- Joins a motor rotor to a propeller through a seal: sea in front, oil behind.
- Datum: front face of the front bearing; aft is positive.
- Front bearing 12 × 28 × 8 at 0–8, fitted from the front.
- Lip seal for a 10 mm shaft at −10 to −3.
- Propeller: 10.3 mm bore, −42 to −14, driven by a 3 mm cross pin at −16 and held by an M8 lock nut in front.
- Rotor: 16 mm bore, 51–95, bonded on.
- Rear bearing 10 × 26 × 8 at 103–111. It takes 100 N either way, with a 10 × 1 circlip behind it.
- A drive board stands at 114.
- Torque 1.1 N m, peak 1.4, at 3,000 rpm.
- We need 160 a year.

Seal and sea at one end ask for a stainless shaft, so it is 316, turned between centres. Both bearing seats and the seal's track are then ground in the same centres, which keeps them in line.

Bare 316 is too soft for the seal's track. It has about 200 HV, which is under 20 HRC, and a lip seal in sandy water wants at least 55 HRC, or the lip wears a groove and leaks. So after grinding, and before the rotor is bonded on, the shaft is case-hardened by low-temperature carburising. That gives 316 some 900 HV, or about 67 HRC, to a depth of about 0.02 mm, and the sizes stay as drawn. The case is thin, so the track isn't ground again afterwards.

The front bearing has to pass over the seal's track. Its seat is 12 mm and the track 10 mm, so the track isn't scratched. Behind the seat a shoulder stops the bearing, and a 19 mm collar stops the rotor. Between the collars the shaft is cut down to 14.5 mm.

At the rear a 13 mm shoulder and the circlip hold the inner ring, which passes the thrust both ways. The shaft ends 0.5 mm short of the drive.

The weakest place in torsion is the cross hole for the pin. There 1.4 N m gives about 10 N/mm², far below yield.

CAD program (CadQuery, mm):

```python
"""Thruster shaft. The front bearing's seat is larger than the seal's track, which the bearing passes untouched.

z runs aft from the shaft's front end, which lies 54 mm in front of the brief's datum. Sizes ending in _S are measured from 1 mm in front of that end.
"""

import cadquery as cq

HUB_S = 13
DRIVE_PIN_S = 39
SHAFT_D, FRONT_BEARING_S, REAR_BEARING_S = 10, 55, 158
STATOR_S = 108
ROTOR_BORE = 16
BEARINGS = {6000: (10, 26, 8, 15.1), 6001: (12, 28, 8, 17.1), 6804: (20, 32, 7, 23.8), 6805: (25, 37, 7, 28.8), 6902: (15, 28, 7, 19.2)}
CENTRE_D, CENTRE_DEPTH = 2.5, 2.17  # centre holes of shafts
SEAT_GRIP = 0.02  # the cross pin's hole is this much under size


def section(points):
    """Half section of a round piece, as (diameter, z)."""
    return cq.Workplane("XZ").polyline([(diameter / 2, z) for diameter, z in points]).close()


def groove(top, floor, z, width):
    """Four points of a section that step into a groove and out again."""
    return [(top, z), (floor, z), (floor, z + width), (top, z + width)]


SHAFT_S = 1

hub, front, rotor, rear = (s - SHAFT_S for s in (HUB_S + 1, FRONT_BEARING_S, STATOR_S - 2, REAR_BEARING_S))
d, seat_d, collar, waist, end = ROTOR_BORE - 0.03, BEARINGS[6001][0], 19, 14.5, rear + 10.5
# 316, case-hardened by low-temperature carburising after grinding; these are the finished sizes
shaft = section([
    (0, CENTRE_DEPTH), (CENTRE_D, 0), (6, 0), (8, 1), (8, hub - 2), (6.2, hub - 2), (6.2, hub), (8, hub), (SHAFT_D, hub + 2), (SHAFT_D, front - 1), (seat_d - 1, front - 1),
    (seat_d, front - 0.5), (seat_d, front + 8), (waist, front + 8), (waist, front + 8.5), (collar, front + 8.5), *groove(collar, waist, front + 10.5, rotor - front - 12.5), (collar, rotor),
    (d, rotor), (d, rear - 7), (13, rear - 5), (13, rear), (SHAFT_D, rear),
    *groove(SHAFT_D, 9.6, rear + 8, 1.1), (SHAFT_D, end - 0.4), (SHAFT_D - 0.8, end), (CENTRE_D, end), (0, end - CENTRE_DEPTH),
]).revolve(360, (0, 0, 0), (0, 1, 0))
drive_pin_hole = (
    cq.Workplane("YZ", origin=(0, 0, DRIVE_PIN_S - SHAFT_S))
    .circle((3 - SEAT_GRIP) / 2)
    .extrude(SHAFT_D / 2 + 1, both=True)
)

result = shaft.cut(drive_pin_hole)
```
